A wafer stage's air-borne table turns ±0.1° on a carriage that stays parallel to its base; this part is the carriage's frame, carries the motor's coil and must give the table a pivot without friction. With the pivot at x 0, y 0, it has the room from a magnet track at z -1 to the table's underside at z 13, where M5 screws enter at y ±6, 128 and 140; side plates meet it at y -34 with M4 screws, and their magnets put a couple of 5,600 N·mm about x between frame and table. An encoder's read head hangs under it at x -75, y 42; the table's two 8 mm studs pass through it at x ±58, y 14, and its magnet posts, 24 x 20 mm a pair, at x ±58, y -16; a fixed stop, 40 mm wide, enters its left end at y 20. A piezo stack, 8 mm thick and 108 mm long with 120 µm of stroke, turns the table against a 230 N spring, both fitted from the ends of a 216 mm length, and air at 0.5 MPa goes from one M5 port to eight M3 ports; 20 a year.

A bearing would barely roll at 0.1° and would add friction, so the pivot is part of the frame. The plate is 7075-T6, 12 mm thick, milled, gun-drilled, then wire-eroded, which asks for shapes that go right through.

Four blades, 0.6 mm thick and 12 mm long, hold a hub of 11 mm radius. At 0.1° they see (4 + 6 x 11/12) x 71,000 x 0.3 x 0.00175 / 12 = 30 MPa. A shoe 134 mm away hangs on two 0.5 mm leaves aimed at the same axis, so the couple passes as two forces of 5,600 / 134 = 42 N and does not twist the hub. Hub and shoe stand 1 mm proud, and only they touch the table.

The stack pushes a lever 24.5 mm from the axis, so the full turn takes 0.00349 x 24.5 = 86 µm. Gaps of 0.35 mm beside the shoe close at 0.14° and shield the stack in a crash. A drilled gallery feeds the air ports.

The part in CadQuery (millimetres):

```python
"""Yaw frame. Hub and outrigger both hold the table, so that the side magnets' couple passes as a pair of forces."""

import math

import cadquery as cq

BOTH = (-1, 1)

METRIC = {3: (0.5, 3.4, 6.2, 5.5, 2.5), 8: (1.25, 9, 14, 13, 6)}
START_D = 2.5
BAR_W = 20
SCALE_Y = 68
COIL_HOLES = [(s * 20, -5.5) for s in BOTH]
HEAD_BACK = [(s * 12.5, 0) for s in BOTH]
TABLE_L = 216
GRID = 25
TABLE_Z = 98
SPAN = 58  # lift pads and side plates, each side of the middle
LIFT_Y = 40
STUD_M = 8
MAGNET_L = 20
PIVOT_Y = 26
OUTRIGGER = 134
PAIR = 6
TABLE_HOLES = [(0, y + s * PAIR) for y in (0, OUTRIGGER) for s in BOTH]
HUB_PINS = [(s * 7, 0) for s in BOTH]
FRAME_Z, FRAME_T, FRAME_NEAR, FRAME_FAR, FRAME_NOTCH = 85, 12, -34, 54, 5
HUB_R, BLADE_L, BLADE_T, BLADE_ANGLE = 11, 12, 0.6, 30
LEVER_W, LEVER_WEB, LEVER_R, LEVER_X = 8, 4, 24.5, -18  # the lever is cranked to the left, to give the stack its length
TONGUE_END_W, SHOE_W, SHOE_L, LEAF_L, LEAF_T, LEAF_ANGLE = 48, 24, 22, 28, 0.5, 2.5
SHOE_GAP = 0.35  # the outrigger's shoe meets the frame at 0.14 degrees, and takes a crash off stack and hub
STACK_BORE = 9.3
PLUG_M = 10
PLUG_L = 7
YAW_BORES = [(s, s * x, x - s * LEVER_X - LEVER_WEB / 2)
             for s, x in ((1, TABLE_L / 2), (-1, TABLE_L / 2 - FRAME_NOTCH))]
WINDOW_X, LEAD_WAY_D = 13, 3.3  # the stack's lead slides in along a groove beside the bore, as far as the hub's window
LEAD_WAY, LEAD_WAY_L = [(LEVER_R + 4.8, FRAME_T / 2)], TABLE_L / 2 - WINDOW_X + 2
GALLERY_Y, GALLERY_Z, GALLERY_D, GALLERY_L = 36, 4.5, 3.3, 207
OUTLETS = [(x, GALLERY_Y) for x in (-15, 15, -97, -5, 5, 97)]
INLET = [(-56.5, FRAME_T / 2)]
FAR_OUTLETS = [(s * 76, GALLERY_Z) for s in BOTH]
GALLERY = [(GALLERY_Y, GALLERY_Z)]
X_TRACK_Y = 81
X_COIL = (48.5, X_TRACK_Y - PIVOT_Y)
X_HEAD = (-3 * GRID, SCALE_Y - PIVOT_Y)  # a key reaches its screws through two holes of the table's grid
SIDE_Z = 11
SIDE_HOLES = [(s * x, SIDE_Z + 79 - FRAME_Z) for s in BOTH for x in (16, 30, 44)]
STOP_L = 40
STOP_Y = 46


def holes(face, points, d, depth):
    """Round cutters from the points of a workplane, so far along its normal."""
    return face.pushPoints(points).circle(d / 2).extrude(depth)


def yaw_windows():
    """What the wire takes out round the hub with its four blades and lever, and round the outrigger's shoe with its two leaves."""
    reach, shoe = LEVER_R + 6, OUTRIGGER - SHOE_L / 2
    left, right, knee, sill = LEVER_X - LEVER_W / 2, LEVER_X + LEVER_W / 2, LEVER_R - 5.5, 14
    lever = [(0, 0), (LEVER_W / 2, knee), (right, knee), (right, reach), (left, reach), (left, knee)]
    hub = (
        cq.Workplane("XY").circle(HUB_R + BLADE_L).extrude(FRAME_T)
        .union(cq.Workplane("XY", origin=(left - 1, sill, 0))
               .box(WINDOW_X - left + 1, reach + 1 - sill, FRAME_T, centered=False))
        .cut(cq.Workplane("XY").circle(HUB_R).extrude(FRAME_T))
        .cut(cq.Workplane("XY").polyline(lever).close().extrude(FRAME_T))
    )
    for s in BOTH:
        hub = hub.cut(cq.Workplane("XY").transformed(rotate=(0, 0, s * BLADE_ANGLE))
                      .rect(3 * (HUB_R + BLADE_L), BLADE_T).extrude(FRAME_T))
    outrigger = (
        cq.Workplane("XY", origin=(0, shoe - LEAF_L, 0))
        .box(SHOE_W + 2 * SHOE_GAP, LEAF_L + SHOE_L + 3, FRAME_T, centered=(True, False, False))
        .cut(cq.Workplane("XY", origin=(0, shoe, 0))
             .box(SHOE_W, SHOE_L + 3, FRAME_T, centered=(True, False, False)))
    )
    for s in BOTH:
        outrigger = outrigger.cut(cq.Workplane("XY").transformed(rotate=(0, 0, s * LEAF_ANGLE))
                                  .rect(LEAF_T, 2 * OUTRIGGER).extrude(FRAME_T))
    return hub.union(outrigger)


eroded = True

half, tip, end = TABLE_L / 2, TONGUE_END_W / 2, OUTRIGGER + SHOE_L / 2
bottom = cq.Workplane("XY")
top = cq.Workplane("XY", origin=(0, 0, FRAME_T))
near = cq.Workplane("XZ", origin=(0, FRAME_NEAR, 0))
far = cq.Workplane("XZ", origin=(0, FRAME_FAR, 0))
right_end = cq.Workplane("YZ", origin=(half, 0, 0))

frame = (
    cq.Workplane("XY")
    .polyline([(-half, FRAME_NEAR), (half, FRAME_NEAR), (half, FRAME_FAR), (66, FRAME_FAR), (66, 80), (tip, 115), (tip, end), (-tip, end),
               (-tip, 84), (-10, 60), (-10, 40), (-47, 40), (-47, FRAME_FAR), (-half, FRAME_FAR)])
    .close()
    .extrude(FRAME_T)
    .edges("|Z and (not (<X or >X))")
    .fillet(5)
)
# the magnet posts pass
frame = frame.cut(
    cq.Workplane("XY").pushPoints([(s * SPAN, BAR_W / 2 - PIVOT_Y) for s in BOTH])
    .rect(25.5, MAGNET_L + 2).extrude(FRAME_T).edges("|Z").fillet(3.5)
)
# the X stop enters
frame = frame.cut(
    cq.Workplane("XY").center(-half, STOP_Y - PIVOT_Y)
    .rect(2 * FRAME_NOTCH, STOP_L + 8).extrude(FRAME_T).edges("|Z").fillet(3.5)
)
frame = frame.union(cq.Workplane("XY").circle(HUB_R).extrude(TABLE_Z - FRAME_Z))
frame = frame.union(cq.Workplane("XY").center(0, OUTRIGGER).circle(SHOE_L / 2 - 0.5).extrude(TABLE_Z - FRAME_Z))
# the stack's cable
frame = frame.cut(top.center(-1, 41).slot2D(2 * math.hypot(11, 11) + 5, 5, -45).extrude(-4.2))

frame = frame.cut(holes(bottom, [(s * SPAN, LIFT_Y - PIVOT_Y) for s in BOTH], METRIC[STUD_M][1], FRAME_T))
frame = frame.cut(holes(bottom, TABLE_HOLES, 5, TABLE_Z - FRAME_Z))
frame = frame.cut(holes(bottom, HUB_PINS, 4, TABLE_Z - FRAME_Z))
x_screws = [(x0 + x, y0 + y) for (x0, y0), points in ((X_COIL, COIL_HOLES), (X_HEAD, HEAD_BACK)) for x, y in points]
frame = frame.cut(holes(top, x_screws, METRIC[3][1], -FRAME_T))
frame = frame.cut(holes(top, x_screws, METRIC[3][2], -4))
frame = frame.cut(holes(near, [(s * SPAN + x, z) for s in BOTH for x, z in SIDE_HOLES], 4, -10))
frame = frame.cut(holes(cq.Workplane("YZ", origin=(-tip, 0, 0)), [(94, FRAME_T / 2)], 3, 7))
frame = frame.cut(holes(bottom, OUTLETS, 3, GALLERY_Z + 0.5))
for port, m in ((INLET, 5), (FAR_OUTLETS, 3)):
    frame = frame.cut(holes(far, port, m, 8))
    frame = frame.cut(holes(far, port, 2.5, FRAME_FAR - GALLERY_Y))
frame = frame.cut(holes(right_end, GALLERY, 4, -9))  # shut by a set screw in thread sealant
for plugs, (s, x, _) in enumerate(YAW_BORES, 1):
    mouth = cq.Workplane("YZ", origin=(x, 0, 0))
    frame = frame.cut(holes(mouth, [(LEVER_R, FRAME_T / 2)], PLUG_M, -s * (plugs * (PLUG_L + 2) + 2)))
if eroded:
    frame = frame.cut(holes(right_end, GALLERY, GALLERY_D, -GALLERY_L))
    frame = frame.cut(holes(right_end, LEAD_WAY, LEAD_WAY_D, -LEAD_WAY_L))
    for s, x, depth in YAW_BORES:
        mouth = cq.Workplane("YZ", origin=(x, 0, 0))
        frame = frame.cut(holes(mouth, [(LEVER_R, FRAME_T / 2)], STACK_BORE, -s * depth))
    frame = frame.cut(yaw_windows())
else:  # holes to thread the wire
    r = HUB_R + BLADE_L / 2
    starts = [(r * math.cos(math.radians(a)), r * math.sin(math.radians(a))) for a in (0, 60, 180, 270)]
    frame = frame.cut(holes(bottom, starts + [(0, OUTRIGGER - SHOE_L)], START_D, FRAME_T))

result = frame
```
